Two round board cameras and a lamp have to be held as one unit in the dry camera pocket of a survey submersible. The tighter of its two pockets is 116 x 50 mm with 22 mm corners, and its floor is open over the middle 88 mm, with an M3 thread 50 mm to each side of the centre. Measured from that centre, the cameras sit at 35 mm left and right, each with four M3 holes on a 17 mm radius at 45 degrees, and their boards lie 8 mm above the pocket floor. A 3 W lamp on a 19 mm hexagonal base is centred 12.5 mm above the middle, its 20 x 9 mm driver 17 mm below it, and four thin leads must pass through to the back between the two. We need ten a year.

The pocket floor supports only the two ends, so the carrier is a flat plate that bridges the opening. At 114 x 48 mm with 21 mm corners it clears the tighter pocket by 1 mm all round.

It is laser-cut from 2 mm 5052-H32 sheet. One cut places all the holes, which keeps the cameras' spacing true without a jig. Eight 4.2 mm holes take press-in standoffs, for which this soft alloy is suited, and two 3.4 mm holes take the M3 screws. Aluminium also carries the lamp's 3 W to the pocket's ends.

The leads pass through a 10 mm hole set 5 mm below the middle. That leaves 2.5 mm to the driver and 3 mm to the lamp's base. The blank is tumbled, so the hole's edge doesn't cut the leads.

The model, in OpenSCAD:

```openscad
// Camera carrier.

$fn = 96;

BASELINE = 70;
CAMERA_HOLE_R = 17;
CARRIER = [114, 48, 21];
CARRIER_T = 2;
CARRIER_SCREW_X = 50;
CARRIER_WAY = [0, -5];
CARRIER_WAY_D = 10;
CLINCH_D = 4.2;
CLEAR_3 = 3.4;

function polar(r, degrees) = [r * cos(degrees), r * sin(degrees)];

CARRIER_SCREWS = [[-CARRIER_SCREW_X, 0], [CARRIER_SCREW_X, 0]];
CAMERAS = [[-BASELINE / 2, 0], [BASELINE / 2, 0]];
CAMERA_HOLES = [for (k = [0:3]) polar(CAMERA_HOLE_R, 45 + 90 * k)];
CAMERA_POSTS = [for (c = CAMERAS, h = CAMERA_HOLES) c + h];

module rounded_rectangle(width, height, r) {
    offset(r = r)
        square([width - 2 * r, height - 2 * r], center = true);
}

module holes(places, d) {
    for (p = places)
        translate(p)
            circle(d = d);
}

module carrier() {
    linear_extrude(height = CARRIER_T)
        difference() {
            rounded_rectangle(CARRIER[0], CARRIER[1], CARRIER[2]);
            holes(CARRIER_SCREWS, CLEAR_3);
            holes(CAMERA_POSTS, CLINCH_D);
            holes([CARRIER_WAY], CARRIER_WAY_D);
        }
}

carrier();
```
